This is the middle front piece of the skirt round an indoor robot's base. Datum: middle plane, axle line, floor.

- It continues its neighbours' face: radius 505 mm about a point 283.5 mm behind the axle, widest at 58 mm height and tucked in by 16 mm at 35 mm. The joints are 55 mm to each side, with 0.5 mm gaps.
- The body shell's edge above is 182 mm high out to 49 mm, then 170 mm from 50 mm outward. Keep 0.5 mm below it. In the middle the shell's face stands 217 mm ahead, and its wall is 3 mm thick.
- M4 nuts sit in a plate whose underside is 130 mm high, 41 mm to each side and 189 mm ahead.
- A range sensor looks out at 108 mm height, with two lenses 20 mm apart.
- A caster housing, 60 mm across, stands 174 mm ahead, from 20 mm height upward. Its sprung arm, hinged 46 mm ahead at 50.5 mm height, lets it swing up by 11 degrees, which lifts it 25 mm.
- Let in air above 160 mm through 200 mm² or more, finger-proof.
- Rails back the wall only beyond 44 mm to each side.
- 500 a year.

A visible curved face with lugs and openings, 500 times a year, suits a simple injection mould that opens straight ahead. The wall is 3 mm of ABS. Over its middle 88 mm no rail stands behind it, so knocks there must be tested.

The tucked-in foot is the tight place. At 35 mm height its inner face would lie about 202 mm ahead, while the caster housing reaches 204 mm. A notch up to 44 mm height, 98 mm wide at the bottom, clears it. As it swings up, the housing reaches 207 mm, and passes the notch's upper edge, 208 mm ahead, by about 1.5 mm.

The sensor looks through an opening of about 30 x 11 mm at the bottom of a bevelled recess. Above, the wall leans back in a scoop with 17 upright slots. Each is at least 1.7 x 9.7 mm, so together they give 280 mm². A finger can't pass them, but without a roof it could pass above them: the wall's top lies 188 mm ahead and the shell's inner face 214 mm, which would leave a gap of 26 mm, some 80 mm wide. So the scoop has a roof from the wall's top forward to the skirt's face, 218 mm ahead in the middle. It reaches under the whole thickness of the shell's edge, and leaves about 1 mm open there. It thins from 2.3 mm at the wall to 1.6 mm in front, so that the mould still opens straight ahead.

Two lugs reach back under the plate. Their 6 mm holes, drilled after moulding, leave room for steel sleeves, so that the screws don't squeeze the plastic. Two gussets brace each lug. Where they meet the wall they are about 1.8 mm thick, three fifths of it, so the outer face sinks little.

The model, in FreeCAD:

```python
"""Skirt front."""

import FreeCAD as App
import Part
from FreeCAD import Vector
import math

WALL = 3  # of the large mouldings
THIN_WALL = 2  # of the small ones
SEAM = 0.5
CORNER_R = WALL / 2
THIN_CORNER_R = THIN_WALL / 2
SHELL_HEM = ((0, 182), (49, 182), (50, 170), (54, 170), (76, 179), (172, 168), (210, 168))  # x, z of the lower edge in front
SKIRT_FRONT = ((0, 283.5), 505)
SKIRT_FOOT, SKIRT_KNEE, SKIRT_SHOULDER = 35, 58, 135
SKIRT_TUCK, SKIRT_LEAN = 16, 2
SKIRT_SEAM_X = 55
WINDOW_Z, WINDOW, WINDOW_BEVEL = 108, (31, 12), 3
CASTER_NOTCH = (49, 42, 44)
SCOOP = ((-222, 139), (-203, 158), (-188, 182))  # y, z of its floor
SCOOP_ROOF = ((-180, 178.9), (-250, 179.7))  # y, z of a line along its roof's underside, which rises toward the front as draft
SCOOP_HALF, SCOOP_VENTS, SCOOP_VENT_PITCH = (47.5, 42), 17, 4.6
PLATE_Z = 130
LUG_W, LUG_DRAFT, LUG_TAIL, RIB = 16, 0.0095, 16, 1.3
GUSSET_ROOT_R = 0.5  # small, so that the skin does not sink over it
LUG_HOLE = 6
CENTRE_LUGS = ((-41, -189), (41, -189))
FAR = 300


def across(y, points):
    """Points given in x and z, at y."""
    return [Vector(x, y, z) for x, z in points]


def outline(points):
    return Part.makePolygon([*points, points[0]])


def rounded(points, radius, where):
    """An outline with square corners, some of them rounded, chosen by where they lie."""
    corners = []
    for before, corner, after in zip(points[-1:] + points[:-1], points, points[1:] + points[:1]):
        if where(corner):
            back = (before - corner).normalize() * radius
            on = (after - corner).normalize() * radius
            corners.append((corner + back, corner + (back + on) * (1 - math.sqrt(0.5)), corner + on))
        else:
            corners.append((corner,))
    edges = []
    for corner, following in zip(corners, corners[1:] + corners[:1]):
        if len(corner) == 3:
            edges.append(Part.Arc(*corner).toShape())
        edges.append(Part.LineSegment(corner[-1], following[0]).toShape())
    return Part.Wire(edges)


def prism(points, way):
    return Part.Face(outline(points)).extrude(way)


def oblong(xs, ys):
    return [(xs[0], ys[0]), (xs[1], ys[0]), (xs[1], ys[1]), (xs[0], ys[1])]


def mirrored(half):
    """A whole outline from its half at x >= 0."""
    return [*half, *((-x, y) for x, y in reversed(half) if x)]


def taper(first, second):
    return Part.makeLoft([first, second], True, True)


def skirt_radius(arc, z):
    return arc[1] - SKIRT_LEAN * (z - SKIRT_KNEE) / (SKIRT_SHOULDER - SKIRT_KNEE)


def drum(arc, wall):
    """One arc of the skirt: tucked in below the knee."""
    tuck = SKIRT_TUCK / (SKIRT_KNEE - SKIRT_FOOT)
    knee = SKIRT_KNEE + 0.32 * wall
    r_knee, r_top = (skirt_radius(arc, z) - wall for z in (knee, 230))
    lower = Part.makeCone(r_knee - tuck * (knee + 10), r_knee, knee + 10, Vector(*arc[0], -10))
    upper = Part.makeCone(r_knee, r_top, 230 - knee, Vector(*arc[0], knee))
    return lower.fuse(upper)


def window_outline(out, grow):
    """Round the sensor window, so far out from the skirt."""
    y = SKIRT_FRONT[0][1] - skirt_radius(SKIRT_FRONT, WINDOW_Z) - out
    w, h = (size / 2 + grow for size in WINDOW)
    return outline(across(y, oblong((-w, w), (WINDOW_Z - h, WINDOW_Z + h))))


def window_recess(wall):
    grow = 0.4 * wall
    sizes = ((-WINDOW_BEVEL - wall, grow), (2, grow + wall + WINDOW_BEVEL + 2))
    return taper(*(window_outline(z, g) for z, g in sizes))


def window_opening():
    """Through the floor of the recess, the way the mould opens."""
    return taper(*(window_outline(z - WINDOW_BEVEL, -0.2 - less) for z, less in ((0.5, 0), (-5, 0.4))))


def lugs(room, places, plate_edge):
    """Lugs that are screwed up against the base plate, each with two gussets under it."""
    base = PLATE_Z - WALL
    for px, py in places:
        ends = []
        for s, deep in ((-LUG_TAIL, 5), (50, 62)):
            outer, inner = LUG_W / 2 + s * LUG_DRAFT, LUG_W / 2 - RIB - s * LUG_DRAFT
            half = [(outer, WALL + (s - plate_edge) * LUG_DRAFT), (outer, -deep), (inner, -deep), (inner, (2 - s) * LUG_DRAFT)]
            points = [Vector(px + x, py - s, base + z) for x, z in mirrored(half)]
            ends.append(rounded(points, THIN_CORNER_R, lambda corner: corner.z > base - deep / 2))
        room = room.cut(taper(*ends))
        # where the lug and its gussets stand on the skin
        roots = [
            e for e in room.Edges
            if abs(e.CenterOfMass.x - px) < 10 and e.CenterOfMass.y < -213 and e.CenterOfMass.z < SKIRT_SHOULDER
        ]
        room = room.makeFillet(GUSSET_ROOT_R, roots)
    return room


def lug_holes(places):
    return [Part.makeCylinder(LUG_HOLE / 2, WALL + 2, Vector(x, y, PLATE_Z - WALL - 1)) for x, y in places]


def centre_body(wall):
    (y0, z0), knee, (y2, z2) = SCOOP
    rise = (z2 - knee[1]) / (y2 - knee[0])
    floor = [(y + 0.8 * wall, z - 0.7 * wall) for y, z in ((y0, z0), knee, (y2 + 60 / rise, z2 + 60))]
    side = [*floor, (-240, floor[2][1]), (-240, floor[0][1])]
    scoop = prism([Vector(-60, y, z) for y, z in side], Vector(120, 0, 0))
    plan = mirrored([(SCOOP_HALF[0] + wall + 5, y0 - 18), (SCOOP_HALF[1] + wall - 12, y2 + 43)])
    scoop = scoop.common(prism([Vector(x, y, 0) for x, y in plan], Vector(0, 0, FAR)))
    if not wall:  # the outer body keeps a roof over the scoop, and the core's room stays behind it
        under = [*SCOOP_ROOF, *((y, 0) for y, _ in reversed(SCOOP_ROOF))]
        scoop = scoop.common(prism([Vector(-60, y, z) for y, z in under], Vector(120, 0, 0)))
    body = drum(SKIRT_FRONT, wall)
    body = body.common(Part.makeBox(200, FAR - 100, 2 * FAR, Vector(-100, -FAR, -FAR)))
    body = body.cut(scoop)
    return body.cut(window_recess(wall * 2 / 3))


def centre_outside():
    half = SKIRT_SEAM_X - SEAM / 2
    body = centre_body(0)
    # inside corners of the scoop, without the slight bend in its floor
    hollows = [
        e for e in body.Edges
        if abs(e.CenterOfMass.x) < 50 and e.CenterOfMass.y > -214
        and SCOOP[0][1] < e.CenterOfMass.z < 181 and abs(e.CenterOfMass.z - SCOOP[1][1]) > 1
    ]
    body = body.makeFillet(CORNER_R, hollows)
    (_, top), (inner, _), (leg, foot) = SHELL_HEM[:3]
    edge = [(half, foot - SEAM), (leg - SEAM, foot - SEAM), (inner - SEAM, top - SEAM)]
    ends = []
    for y, less in ((-170, 0), (-225, 0.6)):
        ends.append(outline(across(y, mirrored([(half, SKIRT_FOOT), *((x - less * (x < half), z - less) for x, z in edge)]))))
    body = body.common(taper(*ends))
    low, high, notch = CASTER_NOTCH
    body = body.cut(prism(across(-150, mirrored([(low, SKIRT_FOOT), (high, notch)])), Vector(0, -100, 0)))
    vents = []
    for k in range(SCOOP_VENTS):
        x = (k - (SCOOP_VENTS - 1) / 2) * SCOOP_VENT_PITCH
        vents.append(taper(*(outline(across(y, oblong((x - w, x + w), (169 - w, 177 + w)))) for y, w in ((-180, 0.85), (-205, 1.15)))))
    body = body.cut(vents)
    return body.cut(window_opening())


def centre_room():
    body = centre_body(WALL)
    # ridges where the scoop breaks through the front
    ridges = [
        e for e in body.Edges
        if abs(e.CenterOfMass.x) < SKIRT_SEAM_X and e.CenterOfMass.y < -210
        and SKIRT_SHOULDER < e.CenterOfMass.z < 200
    ]
    body = body.makeFillet(CORNER_R, ridges)
    return lugs(body, CENTRE_LUGS, 6)


# A moulded piece is its outer body less the room that the core takes.
centre = centre_outside().cut(centre_room())
centre = centre.cut(lug_holes(CENTRE_LUGS))

result = centre
Part.show(result)
```
